Four of these fingers stand in a ring and grip food of 25 to 90 mm: each must curl inward at +1.0 bar, spread at −0.5 bar, press with about 2.8 N and last ten million cycles. From the rim of its mount, a D outline 22 mm wide and deep with the flat side inward, it may hang down 80 mm and be 24 mm wide below the mount; above the rim its root is clamped on a hollow metal stem of 13.1 mm, with a 13.6 mm barb at 4 mm, a 10.6 mm recess from 4.5 to 6.5 mm, and above that a flat 6.7 mm from the axis, on the left as seen from the middle of the four fingers, by a ring that slides on at 16.5 mm and closes to 15.8 mm. The yearly need is 1,200.

One body has to be chamber, hinge and gripping skin, so I press it in food-grade silicone of 55 Shore A round a single core, with no seam to split. The outer side has six bellows with a 1.2 mm wall; at 1 bar that carries about 0.1 × 8.3 / 1.2 = 0.7 MPa. The inner wall is 6.4 mm thick near the root and 3.8 mm near the tip, so it bends without stretching much. Grooves 1.4 mm deep, one above each of seven grip ribs, set where it bends.

I expect about 5.7 N at the middle rib on large goods, but at the last rib only 2.2 N on goods of 67 mm, 1.6 N on 35 mm and about 1.35 N on 25 mm, short of 2.8 N by a fifth to a half. Four fingers that pinch dry goods of 25 mm there (friction 0.8, lifted at 0.5 g) hold 4 × 0.8 × 1.35 / (1.5 × 9.81) = 0.29 kg, where 2.8 N would hold 0.6 kg. Unless the last rib is made to press 2.1 times as hard, pinched goods must be kept to 0.48 kg at 67 mm, 0.35 kg at 35 mm and 0.29 kg at 25 mm, and to half of that when moist. All these forces need a test.

The neck is 16.3 mm outside and 13.3 mm inside, so the closed ring squeezes it by 27% on the barb. A bead locks in the recess, and a 5 mm tab meets the flat so that the ribs face inward. The collar's face stands 1 mm past the rim, so mounting the finger stretches the neck, which works as a spring.

The model, in FreeCAD:

```python
"""Finger."""

import FreeCAD as App
import Part
from FreeCAD import Vector
from math import cos, dist, exp, pi, radians, sin

SOCKET_W = 22
SOCKET_CORNER_R = 2.5
THROAT_D, NECK_D, NECK_L = 13.3, 16.3, 6.5  # the core leaves through this throat
BEAD_D, BEAD_FROM, BEAD_RAMP = 12.3, 4.6, 0.5  # inside the neck, locked behind the stem's barb
SHOULDER_FROM = 7.5
KEY_FLAT, KEY_W = 6.7, 5  # clocks the finger on its insert
CUSHION_H, CUSHION_INSET = 1, 0.2
FINGER_W, FINGER_L, FLAT, FLAT_EDGE_R = 20, 71.8, -10.1, 0.9
BLADE_T, BLADE_CORNER_R, BLADE_BLEND = 4.6, 2, 7  # arches lower than the last turn square
RIBS, RIB_PITCH, RIB_W, RIB_H, RIB_L, RIB_RAKE, RIB_EDGE_R = 7, 8.65, 4, 2.1, 18, 0.2, 0.3
FLEXURE_AT, FLEXURE_W, FLEXURE_DEPTH = 6.9, 4.8, 1.4
BELLOWS_PITCH = 9.2
CRESTS = (9.7, 9.1, 8.1, 6.8)
VALLEYS = (3.6, 3.3, 2.6, 1.7, 0.4)
FLANKS = (0, 1.1, 1.6, 2.5, 4.5, 7.1, 7.7, 8.1)  # places within one pitch, from valley over crest
ROUNDING = 0.7  # of valleys and crests
ROOT_RIDGE = ((4.2, 6.6), (5.3, 5.4), (5.8, 4.1))
TIP_RIDGE = ((43.7, 0.4), (44.8, 1.1), (45.3, 2.8), (46.1, 4.4), (47.7, 5), (50.1, 4.1), (50.9, 1.6), (51.3, -0.2),
             (51.9, -0.9), (52.8, -0.1), (54.1, 2), (55.8, 2.9), (58.3, 2), (60, -1.4), (62, -4.1), (65.5, -5.2))
SWEEP, SWEEP_AT, SWEEP_SPREAD = 3.6, 50, 7  # the last valley's flanks run on toward the tip
COLLAR = ((0, 11, -11, 22, 2.5), (1.5, 10.7, -10.9, 21.9, 2.4), (3, 10, -10.7, 21.5, 2.1),
          (4.2, 9, -10.4, 20.9, 1.6), (4.9, 8.1, -10.3, 20.5, 1.2), (5.3, 7, -10.2, 20.3, 1))  # place, outer, inner, width, corner
WALL, CHAMBER_W, CHAMBER_FLARE, CHAMBER_CORNER_R = 1.2, 15.3, 0.11, 1  # the chamber widens with its height
LEAD_OUT_W, LEAD_OUT_END = 11, 7  # it narrows toward the throat, so that the core opens the collar as a wedge
FUNNEL_FROM, FUNNEL_TO, FUNNEL_D = 1.8, 4.6, 6
FLOOR, FLOOR_FALL = -3.2, 0.055  # the flat wall is thick, so that it keeps its length, and tapers to the tip
CHAMBER_FLANKS = (0, 1.9, 2.7, 3.3, 4.6, 6.2, 6.5, 7.3)
ROOT_CHAMBER = ((1, 5.6), (3.2, 5), (4.5, 3.4))
TIP_CHAMBER = ((43.7, -0.9), (45.6, -0.1), (46.5, 1.8), (47, 3.1), (48, 3.7), (49.2, 2.8), (49.6, 0.6), (50.3, -1.4),
               (51.9, -2.7), (53.7, -1.6), (55, 0.8), (56.2, 1.6), (57.5, 0.7), (58.3, -1), (59.3, -3.2))
SKIN_FULLNESS, CHAMBER_FULLNESS = (0.83, 0.68, 0.95), (0.79, 0.63, 0)  # of the arches: upward, across, and added at the blade
STATION, FAIRING = 1, 6  # step between sections along the ridge; steps over which their feet are evened out
NOSE_ANGLES = (27, 54, 80)  # sections round the blade's edge
RIB_PLACES = [FLEXURE_AT + (k + 0.5) * RIB_PITCH for k in range(RIBS)]
LOFT_DEGREE = 8


def d_section(z, outer, inner, width, corner):
    """The D outline of socket and collar: flat toward the centre, round outside."""
    half = width / 2
    bend = corner * (1 - cos(pi / 4))
    start, end = Vector(outer - half, half, z), Vector(outer - half, -half, z)
    a, b = Vector(inner + corner, half, z), Vector(inner, half - corner, z)
    c, d = Vector(inner, corner - half, z), Vector(inner + corner, -half, z)
    return Part.Wire([
        Part.LineSegment(start, a).toShape(),
        Part.Arc(a, Vector(inner + bend, half - bend, z), b).toShape(),
        Part.LineSegment(b, c).toShape(),
        Part.Arc(c, Vector(inner + bend, bend - half, z), d).toShape(),
        Part.LineSegment(d, end).toShape(),
        Part.Arc(end, Vector(outer, 0, z), start).toShape(),
    ])


def bellows_ridge(wall, flanks):
    """The four even bellows along the finger's middle: valley, flank, crest, flank."""
    points = []
    for k, crest in enumerate(CRESTS):
        start, before, after = FLEXURE_AT + k * BELLOWS_PITCH, VALLEYS[k] - wall, VALLEYS[k + 1] - wall
        top, toe = crest - wall, ROUNDING + wall / 6
        rising, falling = (before + top + wall) / 2, (top + after + wall) / 2
        heights = (before, before + toe, rising, top - ROUNDING, top, top - ROUNDING, falling, after + toe)
        points += [(start + step, height) for step, height in zip(flanks, heights)]
    return points


def stations(ridge):
    """Even steps along a ridge: (place, height) on it, and the place on the flat side under each."""
    curve = Part.BSplineCurve()
    curve.interpolate([Vector(place, height, 0) for place, height in ridge])
    length = curve.length()
    count = round(length / STATION)
    points = []
    for k in range(count + 1):
        point = curve.value(curve.parameterAtDistance(length * k / count, curve.FirstParameter))
        points.append((point.x, point.y))
    for k, point in enumerate(points):
        reach = min(k, count - k, FAIRING)
        near = range(-reach, reach + 1)
        foot = sum(points[k + j][0] * (reach + 1 - abs(j)) for j in near) / (reach + 1) ** 2
        yield point, foot + SWEEP * exp(-((foot - SWEEP_AT) / SWEEP_SPREAD) ** 2)


def arch_section(foot, ridge, width, corner, fullness=SKIN_FULLNESS):
    """An arch from the flat side to the ridge: round when it is high, squarer when it is as low as the blade."""
    high, half = dist(foot, ridge), width / 2
    up, across, blade = fullness
    low = blade * exp(-(high / BLADE_BLEND) ** 4)
    shoulder, crown = corner + (high - corner) * (up + (1 - up) * low), half * (across + (1 - across) * low)
    bend = corner * (1 - cos(pi / 4))
    origin = Vector(foot[1], 0, -foot[0])
    rise = Vector(ridge[1] - foot[1], 0, foot[0] - ridge[0]) * (1 / high)

    def at(x, y):
        return origin + rise * x + Vector(0, y, 0)

    arch = Part.BSplineCurve()
    arch.buildFromPolesMultsKnots(
        [at(corner, half), at(shoulder, half), at(high, crown), at(high, -crown), at(shoulder, -half), at(corner, -half)],
        [4, 2, 4], [0, 1, 2], False, 3)
    return Part.Wire([
        Part.LineSegment(at(0, corner - half), at(0, half - corner)).toShape(),
        Part.Arc(at(0, half - corner), at(bend, half - bend), at(corner, half)).toShape(),
        arch.toShape(),
        Part.Arc(at(corner, -half), at(bend, bend - half), at(0, corner - half)).toShape(),
    ])


def flat_side(place):
    """The gripping side, with a round flexure groove above each rib."""
    off = min(abs(place - FLEXURE_AT - k * RIB_PITCH) for k in range(RIBS))
    return FLAT + FLEXURE_DEPTH * cos(pi * min(off / FLEXURE_W, 0.5)) ** 2


def finger_skin():
    """The finger's outside, solid."""
    nose = BLADE_T / 2
    ridge = [*ROOT_RIDGE, *bellows_ridge(0, FLANKS), *TIP_RIDGE, (FINGER_L - nose, FLAT + BLADE_T)]
    sections = [arch_section((foot, flat_side(foot)), point, FINGER_W, FLAT_EDGE_R) for point, foot in stations(ridge)]
    for angle in NOSE_ANGLES:
        along, up = FINGER_L - nose + nose * sin(radians(angle)), cos(radians(angle))
        sections.append(arch_section((along, FLAT + nose * (1 - up)), (along, FLAT + nose * (1 + up)),
                                     FINGER_W - 2 * BLADE_CORNER_R * (1 - up), FLAT_EDGE_R * up))
    body = Part.makeLoft(sections, True, False, False, LOFT_DEGREE)
    collar = Part.makeLoft([d_section(-place, *sizes) for place, *sizes in COLLAR], True, False, False, LOFT_DEGREE)
    inside = SOCKET_W / 2 - CUSHION_INSET
    cushion = Part.Face(d_section(0, inside, -inside, 2 * inside, SOCKET_CORNER_R - CUSHION_INSET))
    cushion = cushion.extrude(Vector(0, 0, CUSHION_H))

    profile = [(FLAT + 1, RIB_W / 2), (FLAT - RIB_H, RIB_W / 2 + RIB_RAKE), (FLAT - RIB_H, 2 * RIB_RAKE - RIB_W / 2),
               (FLAT + 1, -RIB_W / 2 - RIB_RAKE)]
    points = [Vector(x, -RIB_L / 2, z) for x, z in profile]
    rib = Part.Face(Part.makePolygon(points + points[:1])).extrude(Vector(0, RIB_L, 0))
    rib = rib.makeFillet(RIB_EDGE_R, [e for e in rib.Edges if abs(e.CenterOfMass.x - (FLAT - RIB_H)) < 0.01])
    ribs = [rib.translated(Vector(0, 0, -place)) for place in RIB_PLACES]

    # Neck for the clamp ring, with a key against the insert's flat
    key_h = SHOULDER_FROM - NECK_L
    key = Part.makeBox(KEY_W, NECK_D, key_h, Vector(-KEY_W / 2, KEY_FLAT, NECK_L))
    around_key = Part.makeBox(2 * NECK_D, 2 * NECK_D, key_h, Vector(-NECK_D, -NECK_D, NECK_L)).cut(key)
    neck = Part.makeCylinder(NECK_D / 2, SHOULDER_FROM).cut(around_key)
    return body.fuse(collar).multiFuse([*ribs, neck, cushion])


def finger_chamber():
    """Throat and six linked air chambers"""
    ridge = [*ROOT_CHAMBER, *bellows_ridge(WALL, CHAMBER_FLANKS), *TIP_CHAMBER]
    sections = []
    for (place, height), foot in stations(ridge):
        floor = FLOOR - FLOOR_FALL * place
        lead_out = cos(pi / 2 * min((place - ridge[0][0]) / (LEAD_OUT_END - ridge[0][0]), 1)) ** 2
        width = (CHAMBER_W + CHAMBER_FLARE * (height - floor)) * (1 - lead_out) + LEAD_OUT_W * lead_out
        foot += (place - foot) * (floor - FLAT) / (height - FLAT)
        sections.append(arch_section((foot, floor), (place, height), width, CHAMBER_CORNER_R, CHAMBER_FULLNESS))
    chambers = Part.makeLoft(sections, True, False, False, LOFT_DEGREE)
    points = [Vector(d / 2, 0, z) for d, z in (
        (0, -FUNNEL_TO), (FUNNEL_D, -FUNNEL_TO), (THROAT_D, -FUNNEL_FROM), (THROAT_D, BEAD_FROM), (BEAD_D, BEAD_FROM + BEAD_RAMP),
        (BEAD_D, NECK_L), (0, NECK_L))]
    throat = Part.Face(Part.makePolygon(points + points[:1])).revolve(Vector(0, 0, 0), Vector(0, 0, 1), 360)
    return chambers.fuse(throat)


def make_finger():
    skin, chamber = finger_skin(), finger_chamber()
    return skin.cut(chamber)


result = make_finger()
Part.show(result)
```
